- Joins the two belt stages that turn a robot's tool.
- Datum: lower face of the lower bearing, z up.
- Bearings: 10 × 26 × 8 at z = 0 to 8; 12 × 32 × 10 at z = 17.5 to 27.5. Their inner rings turn with this part and must not creep.
- Large pulley, bore 10, on z = −10 to 0; its belt pulls 109 N at z = −1.7.
- Small pulley, bore 10, on z = 28.7 to 59.9, with two M4 set screws at z = 56, 90° apart. Its belt pulls 356 N the opposite way, at z = 40.5.
- Torque 2.9 N m, reversing.
- The large pulley comes off for service from below.
- Turns at up to 1,500 rpm, greased bearings, indoors. 1,200 a year.

The strong pull hangs outside the upper bearing, so this is a bending problem. Where the small pulley's seat begins, 356 N × 11.85 mm = 4,220 N mm acts on Ø9.98: 43 N/mm². At the middle of the Ø12 bearing it is 38. Plain C45 has ample reserve. I turn it and grind the bearing seats.

- The shaft is 70 long. A Ø14.5 collar between the bearings sets their distance, and each ring is pressed on from its own end.
- The journals are 0.005 over size, so the rings don't creep. The pulley seats are 0.02 under 10, so the lower ring slides over its pulley seat and is pressed only on its own width.
- The large pulley gets a 3 mm key and an M4 thread in the shaft's end, and so comes off downward. The shaft stops 0.2 short of its hub, so the end washer clamps the pulley.
- Two flats, 0.5 deep, take the set screws.

The part in build123d (millimetres):

```python
"""Idler shaft. z = 0 is its lower end, 9.8 below the brief's datum.

LONG_BELT_Z, CARTRIDGE_Z, BEARINGS_Z, IDLER_PULLEY_Z and IDLER_Z count from the arm's underside, 20.5 below that datum.
"""

import math
from build123d import *

PITCH = {3: 0.5, 4: 0.7, 5: 0.8, 6: 1, 8: 1.25}
SLIP = 0.02
BEARING_GRIP = 0.005
LONG_BELT = (18, 62, 94, 20)
LONG_BELT_Z = 61
PULLEY_FLANGE = 1.2
PULLEY_PLAY = 1.3
PULLEY_HUB_H = 7.5
SET_SCREW_ANGLES = (0, 90)
LOWER_BEARING, UPPER_BEARING = dict(bore=10, outside=26, width=8, shoulder=15.1, land=23), dict(bore=12, outside=32, width=10, shoulder=18.4, land=28)
CARTRIDGE_Z = 20.5
CARTRIDGE_H = 27.5
BEARINGS_Z = (CARTRIDGE_Z, CARTRIDGE_Z + CARTRIDGE_H - UPPER_BEARING["width"])
IDLER_SHAFT = dict(shaft=LOWER_BEARING["bore"], key=3, key_l=8, key_at=5.3, key_in=1.8, key_out=1.4, end_screw=4, thread=10)  # key to DIN 6885
IDLER_SHOULDER, IDLER_L, IDLER_FLAT, IDLER_FLAT_L = 14.5, 70, 0.5, 6
IDLER_PULLEY_Z = 10.5
IDLER_Z = IDLER_PULLEY_Z + 0.2  # the shaft ends short of the washer, which so clamps the pulley
IDLER_SCREW_Z = LONG_BELT_Z - IDLER_Z + (LONG_BELT[3] + PULLEY_PLAY + PULLEY_HUB_H) / 2 + PULLEY_FLANGE
UP = (Align.CENTER, Align.CENTER, Align.MIN)


def rounds(spots, d, start, end, mode=Mode.ADD):
    with Locations(*[(x, y, min(start, end)) for x, y in spots]):
        Cylinder(d / 2, abs(end - start), align=UP, mode=mode)


def holes(spots, d, start, end):
    rounds(spots, d, start, end, Mode.SUBTRACT)


def tapped(spots, size, face, depth):
    """Blind threads from a face (upward if depth is positive), with three pitches of core hole beyond."""
    holes(spots, size, face, face + depth)
    holes(spots, size - PITCH[size], face, face + depth + math.copysign(3 * PITCH[size], depth))


def turned(*profile):
    """A solid of revolution from (radius, z) corners."""
    with BuildPart() as part:
        with BuildSketch(Plane.XZ):
            Polygon(*profile, align=None)
        revolve(axis=Axis.Z)
    return part.part


def radial(angle, radius, z):
    """A place on a round piece's side, with z pointing out of it."""
    return Rot(0, 0, angle) * Pos(radius, 0, z) * Rot(0, 90, 0)


def idler_profile():
    """From below: pulley seat, lower journal, collar, upper journal, pulley seat. The lower journal is as long as its ring; the upper one runs on 1.15, to the small pulley."""
    seat, collar, c = (IDLER_SHAFT["shaft"] - SLIP) / 2, IDLER_SHOULDER / 2, 0.3
    lower, upper = ((bearing["bore"] + BEARING_GRIP) / 2 for bearing in (LOWER_BEARING, UPPER_BEARING))
    (low, high), top = (z - IDLER_Z for z in BEARINGS_Z), pulley_foot(LONG_BELT, LONG_BELT_Z) - IDLER_Z
    return [(seat - c, 0), (seat, c), (seat, low), (lower, low), (lower, low + LOWER_BEARING["width"]), (collar, low + LOWER_BEARING["width"]),
            (collar, high), (upper, high), (upper, top - c), (upper - c, top), (seat, top), (seat, IDLER_L - c), (seat - c, IDLER_L)]


def key_place(motor):
    return radial(0, motor["shaft"] / 2 - motor["key_in"], motor["key_at"])


def key_seat(motor):
    with BuildSketch(Plane(key_place(motor)), mode=Mode.PRIVATE) as seat:
        SlotOverall(motor["key_l"], motor["key"] - 0.02)  # P9
    extrude(seat.sketch, motor["key"], mode=Mode.SUBTRACT)


def pulley_foot(belt, belt_z):
    return belt_z - (belt[3] + PULLEY_PLAY) / 2 - PULLEY_FLANGE


with BuildPart() as shaft:
    add(turned((0, 0), *idler_profile(), (0, IDLER_L)))
    key_seat(IDLER_SHAFT)
    tapped([(0, 0)], IDLER_SHAFT["end_screw"], 0, IDLER_SHAFT["thread"])
    with Locations(*[radial(angle, IDLER_SHAFT["shaft"] / 2 - IDLER_FLAT, IDLER_SCREW_Z) for angle in SET_SCREW_ANGLES]):
        Box(IDLER_FLAT_L, IDLER_SHAFT["shaft"], 2, align=UP, mode=Mode.SUBTRACT)

result = shaft.part
```
